Both hands pull on this cross bar to tighten the chuck of a dividing head. It sits in the shank of the chuck key and stays there for good.

- **Shank:** 20 mm in diameter, with a 12.00 mm hole straight through it, square to its axis. That axis is the datum.
- **Torque:** 110 N m about the shank's axis, shared equally by the two hands.
- **Room:** with the head standing upright, the shank's axis lies level, 123 mm above the machine table. The bar must make full turns there.
- **Fitting:** pushed in from one side and held at its middle with no loose parts.
- **Use:** bare or oily hands, among coolant and chips.
- **Quantity:** 600 a year.

A longer bar needs less pull, but the table limits it. At 220 mm long, its ends swing 110 mm from the shank's axis and pass about 13 mm above the table. For 110 N m each hand then pulls 110 / 0.22 = 500 N at the ends.

The highest bending stress is just outside the shank, where the bar thins to 11.8 mm. There 500 N × 98 mm on a section modulus of 161 mm³ gives about 300 MPa. Mild steel would yield at that, so the bar is turned from 42CrMo4 and hardened.

Only the middle 20 mm, the width of the shank, is tight: 12.03 mm in a 12.00 mm hole. The rest has 0.2 mm of play and slides through by hand, and a 2 mm taper leads into the tight part. At 12.03 mm all along, the bar would have to be pressed through for 120 mm. The ends have 1 mm chamfers, which help them into the hole and leave no sharp edge for the hands.

The part in CadQuery (millimetres):

```python
"""Key bar."""

import cadquery as cq

SLIP = 0.2
PRESS = 0.03
WRENCH_D = 20
BAR_D = 12
BAR_L = 220

BAR_HALF = [((BAR_D + PRESS) / 2, WRENCH_D / 2), ((BAR_D - SLIP) / 2, WRENCH_D / 2 + 2), ((BAR_D - SLIP) / 2, BAR_L / 2), (0, BAR_L / 2)]
BAR = [*[(r, -z) for r, z in BAR_HALF[::-1]], *BAR_HALF]  # tight only in the middle

body = (
    cq.Workplane("XZ")
    .polyline(BAR)
    .close()
    .revolve(360, (0, 0), (0, 1))
    .faces("<Z or >Z")
    .edges()
    .chamfer(1)
)

result = body
```
